- Covers the belt drive on one side of a robot's upper arm, against dust, splashes and fingers.
- Origin: shoulder pivot; x to the rear, z along the arm. Heights are from the arm's flat sealing face.
- Sealing face: top end about R65 round (0, 330); lower end R65.5 round (34.5, 141). Its rear edge passes (91, 239), its front edge (-37, 245).
- M4 threads at (60, 330), (-25, 382), (-45, 289), (-21, 173), (38, 84), (91, 174). The first screw also holds a cable clip on a spacer 8 mm across and 15 mm long.
- Foam seal, 0.8 mm, to be squeezed to 0.5 mm.
- Inside: pulleys 41 mm across at (0, 330) and (34, 153), reaching 16.5 mm high. The lower one shifts 4 mm for tensioning, with its motor plate, which lies on the arm's face, reaches 49 mm from the pulley's axis and is 4 mm thick, with screw heads up to 8 mm high. Its bevelled corner passes 10.8 mm from the axis of the thread at (-21, 173) at mid-travel, where the belt is taut, and 9.4 mm at the upper end of the travel.
- The shoulder's ear, R76 round the origin, passes the lower end.
- Height limit 38 mm, the shoulder's width.
- Knocks from cartons; IP54. 400 a year.

I make this a shallow A356 shell, sand-cast open side up. Its rounded sides lean inward as they rise, so the pattern draws without a core. At 400 a year that costs far less in tooling than a die.

The shell stands 24 mm above the arm's face, with a 3.5 mm crown and sides of about 4 mm. This leaves 4 mm over the pulleys. The round lower end stays nearly 4 mm clear of the shoulder's ear: √(34.5² + 141²) − 65.5 − 76. The screw boss at (-21, 173) has a radius of 8.6 mm level with the motor plate's top. That leaves 10.8 − 8.6 = 2.2 mm to the plate with the belt taut, and 0.8 mm at the upper end of its travel.

Each M4 screw sits 12 mm above the arm's face, in a 12 mm wide notch that opens to the cover's edge. The notch takes the 7 mm head, or the cable clip's 8 mm spacer, and a screw without a clip has its head below the crown.

Inside, a tapered boss carries each screw down to an 8 mm land, 0.5 mm proud of the rim. The lands rest on the arm and leave the foam at its intended squeeze.

The part in FreeCAD (millimetres):

```python
"""Belt cover, in its place on the arm: y = 0 is the arm's middle plane, the sealing face lies at y = -62, and heights run from there toward -y."""

import math
import FreeCAD as App
import Part
from FreeCAD import Vector

COVER_WALL = 3.5
DRAFT = 2
GASKET = 0.5
LAND_D = 8
ARM_TOP = [(100, 141), (98, 184), (91, 239), (79, 295), (64, 345), (46, 376), (17, 393), (-17, 393), (-46, 376), (-63, 347), (-63, 313), (-51, 284), (-37, 245), (-30, 202), (-29, 170), (-31, 141)]
WAIST, WAIST_R = (34.5, 141), 65.5  # the cover's round lower end
ARM_SEAM = 62
ARM_COVER_EDGE = [(ARM_SEAM + GASKET, 0), (68, 0.4), (73, 1.1), (77.5, 2.4), (81.5, 4.7), (84.5, 8), (86, 12)]  # y, and how far it stands in


def curve(points, start, end):
    """A cubic spline with one step of its parameter from point to point, so that the sections of a loft match."""
    n = len(points) - 1
    # the derivatives at the points, for continuous curvature
    ways, weights = [start], [0.0]
    for i in range(1, n):
        weight = 1 / (4 - weights[-1])
        ways.append(((points[i + 1] - points[i - 1]) * 3 - ways[-1]) * weight)
        weights.append(weight)
    ways.append(end)
    for i in range(n - 1, 0, -1):
        ways[i] = ways[i] - ways[i + 1] * weights[i]

    poles = [points[0], points[0] + start * (1 / 3)]
    for i in range(1, n):
        poles.append((points[i] + ways[i] * (1 / 3)) * 2 - (points[i + 1] - ways[i + 1] * (1 / 3)))
    poles += [points[n] - end * (1 / 3), points[n]]
    spline = Part.BSplineCurve()
    spline.buildFromPolesMultsKnots(poles, [4] + [1] * (n - 1) + [4], [float(i) for i in range(n + 1)], False, 3)
    return spline.toShape()


def traced(points, count=60):
    """Evenly spaced points and tangents of the closed side view through points, taken anticlockwise."""
    spline = Part.BSplineCurve()
    spline.interpolate(Points=[Vector(x, 0, z) for x, z in points], PeriodicFlag=True)
    line = spline.toShape()
    params = [line.getParameterByLength(line.Length * k / count) for k in range(count)]
    return [(line.valueAt(u), line.tangentAt(u)) for u in params]


def side_view(trace, y, inset=0, parts=6):
    """That side view at y, standing in by inset, as a chain of tangent edges."""
    spots = [(Vector(p.x - t.z * inset, y, p.z + t.x * inset), t) for p, t in trace]
    step, edges = len(spots) // parts, []
    for k in range(0, len(spots), step):
        run = (spots + spots)[k:k + step + 1]
        points = [p for p, _ in run]
        start = run[0][1] * (points[0] - points[1]).Length
        end = run[-1][1] * (points[-1] - points[-2]).Length
        edges.append(curve(points, start, end))
    return Part.Wire(edges)


def slab(points, levels):
    """A smooth solid across the arm: the side view through points, standing in by so much at each (y, inset)."""
    trace = traced(points)
    return Part.makeLoft([side_view(trace, y, inset) for y, inset in levels], True, False, False, 8)


def polar(r, angle, centre=(0, 0)):
    return (centre[0] + r * math.cos(math.radians(angle)), centre[1] + r * math.sin(math.radians(angle)))


ARM_COVER = ARM_TOP + [polar(WAIST_R, a, WAIST) for a in range(210, 360, 30)]
ARM_SCREWS, ARM_SCREW_Y = [(60, 330), (-25, 382), (-45, 289), (-21, 173), (38, 84), (91, 174)], 74
ARM_NOTCHES, NOTCH_W = (16, 115, 205, 180, 273, 3), 12  # the way that each screw's notch opens
CLEAR = {4: 4.5}
OUT = Vector(0, -1, 0)


def cover_boss(at, angle, r=8.5):
    """A screw's boss, narrowing toward the seam by the draft angle."""
    base, length = Vector(at[0], -(ARM_SEAM + 40), at[1]), 45
    r += 1.4
    boss = Part.makeCone(r, r - length * math.tan(math.radians(DRAFT)), length, base, Vector(0, 1, 0))
    boss.rotate(base, Vector(0, 1, 0), 90 - angle)  # the cone's seam edge lies in the cover's wall
    return boss


def notch(at, angle):
    """A slot from the screw's head out past the edge."""
    def point(r, a, centre):
        x, z = polar(r, a, centre)
        return Vector(x, -ARM_SCREW_Y, z)

    r, end = NOTCH_W / 2, polar(NOTCH_W, angle, at)
    a, b, c = [point(r, angle + turn, at) for turn in (90, 180, 270)]
    d, e, f = [point(r, angle + turn, end) for turn in (-90, 0, 90)]
    outline = Part.Wire([Part.Arc(a, b, c).toShape(), Part.makeLine(c, d), Part.Arc(d, e, f).toShape(), Part.makeLine(f, a)])
    return Part.Face(outline).extrude(OUT * 16)


def arm_cover_form():
    return slab(ARM_COVER, [(-y, inset) for y, inset in ARM_COVER_EDGE])


def arm_cover_room():
    room = slab(ARM_COVER, [(-(y - COVER_WALL), 4 + 0.9 * inset) for y, inset in ARM_COVER_EDGE])
    return room.cut([cover_boss(at, angle) for at, angle in zip(ARM_SCREWS, ARM_NOTCHES)])


def make_belt_cover():
    """A cover, with a land at the foot of each screw's hole."""
    # the screws' heads lie in notches that open to the edge
    notches = [notch(at, angle) for at, angle in zip(ARM_SCREWS, ARM_NOTCHES)]
    lands = [Part.makeCylinder(LAND_D / 2, 2 * GASKET, Vector(x, -ARM_SEAM, z), OUT) for x, z in ARM_SCREWS]
    holes = [Part.makeCylinder(CLEAR[4] / 2, ARM_SCREW_Y - ARM_SEAM + 2, Vector(x, 1 - ARM_SEAM, z), OUT) for x, z in ARM_SCREWS]
    cover = arm_cover_form().cut(arm_cover_room()).cut(notches)
    return cover.fuse(lands).cut(holes)


result = make_belt_cover()
Part.show(result)
```
